Two of these close the bottom of a dry machine cabinet, side by side, and carry light equipment. Positions are in mm from the middle of each.

- Frame posts leave 837 in x. The doors' inner edges are at y ±585.
- It lies on rails whose tops begin at y ±550, with M6 threads at (±320, ±575). A 50 wide cross member passes beneath at x −117 on the left and x 57 on the right.
- Left: the switchgear panel, about 15 kg, is screwed at its top to the 10 mm steel deck and stands on M6 fixings at (−327, −107) and (73, −107).
- Right: an exhaust cleaner hangs by an M22 bulkhead thread at (−51, 404).
- A cable conduit and an air hose, each about 10 to 12 thick, must be tied down along the lines y 480, x 292 and y −260. The conduit follows y 480 on the right, then x 292 and y −260 on the left; the hose follows x 292 on the right.
- 80 a year.

One pattern serves both sides. Left and right need a few different holes, so every sheet gets all of them, and a rubber plug shuts the spare 22.5 mm hole. That leaves one part to cut and stock.

The sheet is 830 × 1166 mm. This leaves 7 mm in all between the posts and 2 mm to each door, while 33 mm still lies on each rail.

It is flat, because rails and cross member carry it, so laser cutting is the only forming step. The switchgear's weight hangs on the deck, which is about 300 times as stiff over the same span ((10 / 1.5)³); the sheet only steadies the panel's foot. Galvanised steel, 1.5 mm thick, needs no coating in a dry cabinet.

Conduit and hose are held by cable ties through pairs of slots, 10 × 4 mm. Each pair leaves a bridge 8 mm wide for the tie to go round, so no clips or screws are needed. There are 18 pairs along the three lines. The cross member blocks the pair at (−130, 480) on the left and the one at (80, −260) on the right, but neither conduit nor hose passes there. The cut edges are brushed, since hands reach in here during wiring.

The part in CadQuery (millimetres):

```python
"""Floor sheet."""

import cadquery as cq

CLEARANCE = {3: 3.4, 4: 4.5, 5: 5.5, 6: 6.6, 8: 9, 10: 11, 12: 13.5}
SHEET = 1.5
EDGE_BREAK = 0.25


def grid(xs, ys):
    return [(x, y) for x in xs for y in ys]


def pair(size):
    return (-size / 2, size / 2)


def spaced(first, pitch, count):
    return [first + k * pitch for k in range(count)]


WIDTH = 1200
TUBE = 50
POST_Y = (WIDTH - TUBE) / 2
FLOOR_L = 830
FLOOR_W = 1166
FLOOR_X = 443
FLOOR_SCREWS = pair(640)
FLOOR_TIES_REAR = grid(spaced(390, -130, 7), [480])
FLOOR_TIES_ACROSS = grid([292], spaced(400, -145, 6))
FLOOR_TIES_FRONT = grid(spaced(195, -115, 5), [-260])
DEVICE_HOLE = 22.5  # 22 mm panel device
GEAR_AT = (-570, -127)
GEAR_SCREWS_X, GEAR_SCREW_IN = pair(400), 20
GEAR_FEET = grid([GEAR_AT[0] + x for x in GEAR_SCREWS_X], [GEAR_AT[1] + GEAR_SCREW_IN])
TIE_BRIDGE = 12
ISLAND_AT = (240, 420)
ISLAND_L = 330
EXHAUST_PORT = (ISLAND_L / 2 - 13, 16)
EXHAUST_AT = (ISLAND_AT[0] + EXHAUST_PORT[0] - FLOOR_X, ISLAND_AT[1] - EXHAUST_PORT[1])  # in a floor sheet


def break_edges(part):
    """Both edges of the outline and of every slot; round holes are drawn square."""
    return part.faces("|Z").edges().filter(lambda edge: not edge.IsClosed()).chamfer(EDGE_BREAK)


screws = grid(FLOOR_SCREWS, pair(2 * POST_Y)) + [(x + FLOOR_X, y) for x, y in GEAR_FEET]

part = (
    cq.Workplane("XY")
    .box(FLOOR_L, FLOOR_W, SHEET, centered=(True, True, False))
    .edges("|Z")
    .fillet(2)
    .pushPoints(screws)
    .circle(CLEARANCE[6] / 2)
    .cutBlind(SHEET)
    .pushPoints([EXHAUST_AT])
    .circle(DEVICE_HOLE / 2)
    .cutBlind(SHEET)
)

for aside in pair(TIE_BRIDGE):  # pairs of slots for cable ties
    part = (
        part.pushPoints([(x, y + aside) for x, y in FLOOR_TIES_REAR + FLOOR_TIES_FRONT])
        .slot2D(10, 4)
        .cutBlind(SHEET)
        .pushPoints([(x + aside, y) for x, y in FLOOR_TIES_ACROSS])
        .slot2D(10, 4, 90)
        .cutBlind(SHEET)
    )

result = break_edges(part)
```
